The tail of a dummy racing car, with wheels and wing, overhangs the back of a simulator's deck. Two lengthwise bars on the car's floor hold it.

Datum for each bar: its rear bolt, x forward.

- M10 bolts at x = 0 and x = 1210 clamp it through the floor to the deck. Each has an upright sleeve of 20 mm outside diameter.
- Two crosswise tubes, 20 mm wide, lie on the bar at x = -250 and x = -570. Their undersides are 30 mm above the floor.
- The tail puts 0.35 kN on each bar, 440 mm behind the rear bolt, with the deck's acceleration included.
- It is hidden inside the bodywork, indoors.
- 24 a year.

The crosswise tubes fix the height at 30 mm, so the choice is a 30 × 30 × 2 tube in S235, sawn to 1860 mm. It runs 30 mm past the last tube and 40 mm past the front bolt, which leaves room for welds and sleeve.

The hardest place is the rear bolt: 350 × 0.44 = 154 N·m, just where the 20.2 mm holes take most of the top and bottom walls. The tube alone stays under 200 MPa there, below the 235 MPa yield, and the welded-in sleeve helps. That is a modest margin, and a load test should confirm it.

The sleeves also stop the bolts from crushing the 2 mm walls. The ends stay open, so no vent is needed for coating.

The part in CadQuery (millimetres):

```python
"""Floor rail, along x from its rear end, with the tube's middle line on y = z = 0. The rear bolt, the brief's datum, is at x = 610 here."""

import math
import cadquery as cq

HEAD_OUT = 820
BEAM = (40, 80, 2)
DECK_REAR, DECK_KINK, DECK_FRONT, DECK_HALF, DECK_TAPER = -1330, 350, 1320, 900, 30
DECK_NOSE_HALF = DECK_HALF - (DECK_FRONT - DECK_KINK) * math.tan(math.radians(DECK_TAPER))
CROSS_BEAMS_X = (-HEAD_OUT, -100, 200)
RAIL_Y = 50
SLEEVE = (20, 4)
SLEEVE_PLAY = 0.2
RAIL = (30, 30, 2)
RAIL_X = (-1920, -60)


def tan(degrees):
    return math.tan(math.radians(degrees))


def holes(body, places, d):
    """Holes right through."""
    return body.cut(cq.Workplane("XY").pushPoints(places).circle(d / 2).extrude(200, both=True))


def deck_outline(inset=0):
    """Corners of the side at +y, from the rear."""
    return [(DECK_REAR + inset, DECK_HALF - inset), (DECK_KINK - inset * tan(DECK_TAPER / 2), DECK_HALF - inset), (DECK_FRONT - inset, DECK_NOSE_HALF - inset * tan(45 - DECK_TAPER / 2))]


RIM = deck_outline(BEAM[0] / 2)  # middle line of the edge beams
RAIL_BOLTS = [(x, side * RAIL_Y) for x in (RIM[0][0], CROSS_BEAMS_X[1]) for side in (-1, 1)]
SLEEVE_WAY = SLEEVE[0] + SLEEVE_PLAY
section = RAIL
length = RAIL_X[1] - RAIL_X[0]
drilled = [(x - RAIL_X[0], SLEEVE_WAY) for x, y in RAIL_BOLTS if y > 0]

w, h, wall = section
bore = cq.Workplane("YZ").rect(w - 2 * wall, h - 2 * wall).extrude(length).edges("|X").fillet(0.5 * wall)
part = cq.Workplane("YZ").rect(w, h).extrude(length).edges("|X").fillet(1.5 * wall).cut(bore)
for x, d in drilled:
    part = holes(part, [(x, 0)], d)

result = part
```
